- Job: the walking surface round the positioner of a welding cell, at the front of its floor frame.
- Datum: the frame's centreline and front end. The tops of the rails and cross tubes are level.
- Rails: 80 mm wide, outer faces 1400 mm apart. Cross tubes: 80 mm wide, centred 40 and 840 mm from the front. A rear sheet starts at 840 mm.
- Two mounting pads, each 90 mm across the frame and 574 mm along it, are centred 297 mm either side of the centreline and 495 mm from the front. They rise 12 mm above these tube tops and must stay free. Each is welded onto a 70 mm square tube that runs between the cross tubes, with its top 10 mm lower than theirs.
- Load: one 100 kg person anywhere. Boots may be wet or dusty, and spatter falls on it.
- 120 a year.

The sheet must bridge 720 mm between cross tubes, carry a person and give grip. I use 5 mm S235, 1384 × 832 mm. It stops 8 mm inside the frame's edges, which leaves a ledge for the weld, and ends on the middle of the rear cross tube, so both sheets get 40 mm of support.

Two 92 × 576 mm windows clear the pads by 1 mm all round. The strip between them, 502 mm wide, has no rail beside it. With only the cross tubes under it, and 1000 N at mid-span shared by its whole width, the stress is 1000 × 720/4 ÷ (502 × 5²/6) = 86 MPa, and the strip dips about 7 mm. A foot on a window's edge is worse: it also twists the strip, and the edge dips about 14 mm. A walkway is usually held to 1/200 of its span, here 3.6 mm, so the sheet alone is too soft.

I have therefore asked the frame's designer for four flat bars, 40 × 8 mm on edge and 720 mm long, welded between the cross tubes with their tops level with the tubes', one under each long edge of the windows and 5 mm back from it. They stand 6 mm clear of the pads, and go in after the pads are welded, because they hide those seams. The sheet isn't to be fitted without them.

Under 1000 N at mid-span such a bar, and the window's edge with it, dips 1000 × 720³ ÷ (48 × 210 000 × 8 × 40³/12) = 0.9 mm. Between the two inner bars the sheet is 476 mm wide and borne on all four sides. Its middle dips about 0.0153 × 1000 × 476² ÷ (210 000 × 5³/10.92) = 1.4 mm, and the bars add less than 0.5 mm. A foot on a window's edge is still to be tested, on the first frame with these bars.

A turret press punches the sheet and embosses the grip, so no special die for the whole sheet is needed. The bars are 1.5 mm high with a 30 × 5 mm flat top, set crosswise at 48 mm pitch. Their centres stay at least 24 mm from every edge, which keeps the edges flat for welding and butting.

CAD program (build123d, mm):

```python
"""Front deck. The frame's centreline is x = 0, its front end y = -1710, and the tube tops are z = 0."""

import math
from collections import namedtuple
from build123d import *

POSITIONER_Y = -1215
FRAME_W, FRAME_L, FRAME_BACK = 1400, 2070, 360
TUBE = 80
BEARER_L = 720
BAY_Y = (FRAME_BACK - TUBE - BEARER_L / 2, FRAME_BACK - FRAME_L + TUBE + BEARER_L / 2)
DECK_T, DECK_INSET = 5, 8
DECK_W = FRAME_W - 2 * DECK_INSET
DECK_SEAM = BAY_Y[1] + (BEARER_L + TUBE) / 2
TREAD, TREAD_H, TREAD_PITCH, TREAD_MARGIN = (30, 5), 1.5, 48, 24  # a bar's flat top; its middle keeps the margin from every edge
POSITIONER_PAD = (90, 574)
STAND_BOLT_X = 297
HERE = Location()
CUT = Mode.SUBTRACT


def many(at):
    return at if isinstance(at, list) else [at]


def each(places, shift):
    return [at * then for at in many(places) for then in many(shift)]


def spots(at, points):
    return each(at, [Pos(x, y) for x, y in points])


def disc(d):
    with BuildSketch() as sketch:
        Circle(d / 2)
    return sketch.sketch


def oblong(w, h, r=0):
    with BuildSketch() as sketch:
        RectangleRounded(w, h, r) if r else Rectangle(w, h)
    return sketch.sketch


def pad(at, sketch, height, edge=0, slope=0, mode=Mode.ADD):
    """Extrudes a sketch from each place, with draft and a rounded far edge if given."""
    with BuildPart() as lump:
        extrude(sketch, amount=height, dir=(0, 0, 1))
        if slope:
            draft([f for f in lump.faces() if abs(f.normal_at().Z) < 0.5], Plane.XY, math.copysign(slope, height))
        if edge:
            fillet(lump.edges().group_by(Axis.Z)[-1 if height > 0 else 0], edge)
    add([place * lump.part for place in many(at)], mode=mode)


def plate(outline, thickness, *cutouts):
    """A flat blank. Each cut-out is (places, size)."""
    with BuildPart() as piece:
        pad(HERE, outline, thickness)
        for places, size in cutouts:
            pad(places, oblong(*size) if isinstance(size, tuple) else disc(size), thickness, mode=CUT)
    return piece.part


POSITIONER_PADS = spots(Pos(0, POSITIONER_Y), [(-STAND_BOLT_X, 0), (STAND_BOLT_X, 0)])
# The frame still has to get the flat bars that bear the sheet along the windows, 5 mm back from each long edge. They aren't drawn here.
Deck = namedtuple("Deck", "front back windows window")
FRONT_DECK = Deck(FRAME_BACK - FRAME_L + DECK_INSET, DECK_SEAM, POSITIONER_PADS, tuple(side + 2 for side in POSITIONER_PAD))


def treads(deck):
    """(x, y, angle) of each raised bar. Neighbours lie crosswise, and the pattern runs on over the seam."""
    def has_room(x, y):
        on_sheet = abs(x) <= DECK_W / 2 - TREAD_MARGIN and deck.front + TREAD_MARGIN <= y <= deck.back - TREAD_MARGIN
        w, h = (side / 2 + TREAD_MARGIN for side in deck.window)
        return on_sheet and all(abs(x - at.position.X) >= w or abs(y - at.position.Y) >= h for at in deck.windows)

    steps = range(-FRAME_L // TREAD_PITCH, FRAME_L // TREAD_PITCH)
    grid = [((i + 0.5) * TREAD_PITCH, DECK_SEAM + (j + 0.5) * TREAD_PITCH, 45 + 90 * ((i + j) % 2)) for j in steps for i in steps]
    return [bar for bar in grid if has_room(*bar[:2])]


deck = FRONT_DECK

with BuildPart() as bar:
    pad(HERE, oblong(*(side + 2 * TREAD_H for side in TREAD)), TREAD_H, slope=45)
root, *flanks = bar.faces().sort_by(Axis.Z)
blank = plate(Pos(0, (deck.front + deck.back) / 2) * oblong(DECK_W, deck.back - deck.front), DECK_T, (deck.windows, deck.window))
underside, *skin, top = blank.faces().sort_by(Axis.Z)
# The bar is patterned on both faces, as a ridge above and as its hollow below, and the faces are knit.
for face, z in ((underside, 0), (top, DECK_T)):
    places = [Pos(x, y, z) * Rot(0, 0, angle) for x, y, angle in treads(deck)]
    skin += [Face(face.outer_wire(), [*face.inner_wires(), *[at * root.wire() for at in places]])]
    skin += [at * flank for at in places for flank in flanks]
with BuildPart() as sheet:
    add(Solid(Shell(skin)), clean=False)

result = sheet.part
```
